Design what holds a surge arrester's core together: ceramic blocks between two aluminium electrodes, all 42 mm across, pressed by springs with 3.6 kN for life.

In mm down from the core's top face, the electrodes have grooves 37 across at 6–16 and 302.2–312.2, and the stack fills 39–279.6. A slip film 0.1 thick covers it and 12 more at each end. A rubber skirt of 46 bore must stretch by 1 over the top 81. Moulded rubber must bond to the electrode below 312.2.

The ends differ by 24 kV for hours, 100 kV in surges. A failed block can carry 16 kA for 0.2 s; its gas must escape freely towards six ducts on a 59 mm circle at 268.2–318.2 mm, the first 30° from the normal to the lug's blade. A fitter may push 200 N sideways at 319 mm; the top is held. Yearly need: 6,000.

The shell must pull the electrodes together, insulate between them and still let gas out. Glass and epoxy does this when wound on the pressed core, where it fills both grooves.

A closed tube would hold a failed block's gas until it burst. So PTFE formers keep 18 windows open during winding, in six lines of three, each 5 × 74.9 mm. They span the stack and share the ducts' angles. Bridges of 8 mm between them tie the lengthwise bands together.

The outside is 47 mm across, as the skirt's grip asks, which leaves 2.4 mm of wall over the film. Beside the windows 264 mm² remains, so the preload gives 3,600 / 264 = 14 MPa. The fitter's push adds 200 × 277 / 2,800 = 20 MPa if the rubber carries nothing. Lengthwise glass takes far more.

A 0.8 mm top chamfer leads the skirt on. The shell stops at 312.2 mm, leaving the electrode's end bare for the rubber.

The part in CadQuery (millimetres):

```python
"""Core shell. Z points up, with the core's top face at z = -30; X is the normal to the lug's blade."""

import cadquery as cq

CAP_Z = -349
CAP_T = 0.8
BLOCK_D, BLOCK_H, BLOCKS = 42, 24, 10  # 3 kV a block, with metallised faces
DISC_T = 0.3
SPACER_H = 5  # picked from 1 to 9 in steps of 0.25, to bring each pressed core to length
CORE_TOP_Z, UPPER_ELECTRODE_H = -30, 34
KEY_D, KEY_FROM, KEY_TO = 37, 6, 16  # groove for the shell, from each end of the core
FILM_T, FILM_LAP = 0.1, 12  # the film runs past each end of the stack, onto the electrodes
SHELL_D = 47
VENTS, VENT_ROWS, VENT_W, HOOP_W = 6, 3, 5, 8  # open windows along the whole stack, between hoops
CHAMFER = 0.8
CORE_BOTTOM_Z = CAP_Z + CAP_T
CORE_L = CORE_TOP_Z - CORE_BOTTOM_Z
STACK_H = BLOCKS * BLOCK_H + 2 * DISC_T
STACK_TOP_Z = CORE_TOP_Z - UPPER_ELECTRODE_H - SPACER_H
STACK_BOTTOM_Z = STACK_TOP_Z - STACK_H
VENT_PITCH = (STACK_H + HOOP_W) / VENT_ROWS
VENT_ANGLE = 180 / VENTS  # from the normal to the lug's blade to the first duct


def make_slip_film():
    """Polyester film, siliconised inside. It keeps resin out of the joints and the gap above the lower electrode, so the stack follows its springs."""
    return make_washer(BLOCK_D, BLOCK_D + 2 * FILM_T, STACK_H + 2 * FILM_LAP, STACK_BOTTOM_Z - FILM_LAP)


def vent_windows():
    """The rooms that the winding leaves open."""
    column = (
        cq.Workplane("YZ", origin=(SHELL_D / 2, 0, STACK_TOP_Z - STACK_H / 2))
        .rarray(1, VENT_PITCH, 1, VENT_ROWS)
        .slot2D(VENT_PITCH - HOOP_W, VENT_W, 90)
        .extrude(VENT_W, both=True)
    )
    windows = cq.Workplane("XY")
    for k in range(VENTS):
        windows = windows.add(column.rotate((0, 0, 0), (0, 0, 1), VENT_ANGLE + 360 * k / VENTS))
    return windows


def make_core_shell():
    """Six lengthwise bands of glass and epoxy, bound by hoops and keyed into both electrodes; a failed block vents between them."""
    # below it the rubber bonds to the electrode and seals the core
    shell = make_washer(BLOCK_D, SHELL_D, CORE_L - KEY_FROM, CORE_BOTTOM_Z + KEY_FROM)
    shell = shell.faces(">Z").edges(cq.selectors.RadiusNthSelector(-1)).chamfer(CHAMFER)
    for z in (CORE_BOTTOM_Z + KEY_FROM, CORE_TOP_Z - KEY_TO):
        shell = shell.union(make_washer(KEY_D, BLOCK_D, KEY_TO - KEY_FROM, z))
    return shell.cut(make_slip_film()).cut(vent_windows())


def make_washer(bore, d, height, z):
    return cq.Workplane("XY", origin=(0, 0, z)).circle(d / 2).circle(bore / 2).extrude(height)


result = make_core_shell()
```
